On each end of a model pump's motor shaft, a crank must be kept away from the motor's housing. This part fills the space between them and turns with the shaft.

- Shaft: 5.4 mm across, 3.7 mm over two flats.
- There are 4 mm between the housing and the crank's inner face when the plywood is 2.5 mm thick. The housing's outer plate and the crank are cut from one batch of it, 2.3 to 2.7 mm thick, so the gap is 9 mm less two sheets. A loose washer, 1 mm thick and 12 mm across, takes part of it, and at least 0.4 mm of play must remain. For other batches the washer comes 0.5, 0.8, 1.2 or 1.5 mm thick.
- A pin's head stands 0.8 mm out of the crank's inner face, 3.6 mm across and 12.5 mm from the shaft's middle.
- The motor gives 0.04 N·m at most.
- A child pushes the part on by hand, and it should not rattle.
- 40,000 are needed a year.

Taking the washer and the play from the 4 mm gap leaves 2.6 mm. A 2.5 mm sheet fits and leaves 0.5 mm of play, so the part can be a plain disc, laser-cut from plywood. It must come from the same batch as the crank and the housing's plate, and the washer must follow that batch. With 2.7 mm sheet the disc leaves 0.9 mm, for a 0.5 mm washer and 0.4 mm of play; with 2.3 mm sheet it leaves 2.1 mm, for a 1.5 mm washer and 0.6 mm of play.

The outside diameter lies between two neighbours. The washer is 12 mm across and should bear wholly on the disc. The pin's head begins 10.7 mm from the shaft's middle. At 16 mm the disc covers the washer with 2 mm to spare all round and clears the head by 2.7 mm.

The hole repeats the shaft's section, 5.39 mm across and 3.66 mm over the flats. Those 0.04 mm on the flats stop the rattle and still let a child push the disc on.

CAD program (OpenSCAD, mm):

```openscad
// Hub disc.

$fn = 96;

PLY = 2.5;  // as gauged: each batch, 2.3 to 2.7 thick, is cut to its own figure, and a kit comes from one batch
// cranks and hub discs go on the shaft by hand, and are tight on the flats that drive them
ROUND_GRIP = 0.01;
FLATS_GRIP = 0.04;
HUB_D = 16;
SHAFT_D = 5.4;
SHAFT_FLATS = 3.7;

// A circle with two flats square to x: the section of the motor's shaft.
module double_flat(diameter, flats) {
    intersection() {
        circle(d = diameter);
        square([flats, 2 * diameter], center = true);
    }
}

linear_extrude(PLY)
    difference() {
        circle(d = HUB_D);
        double_flat(SHAFT_D - ROUND_GRIP, SHAFT_FLATS - FLATS_GRIP);
    }
```
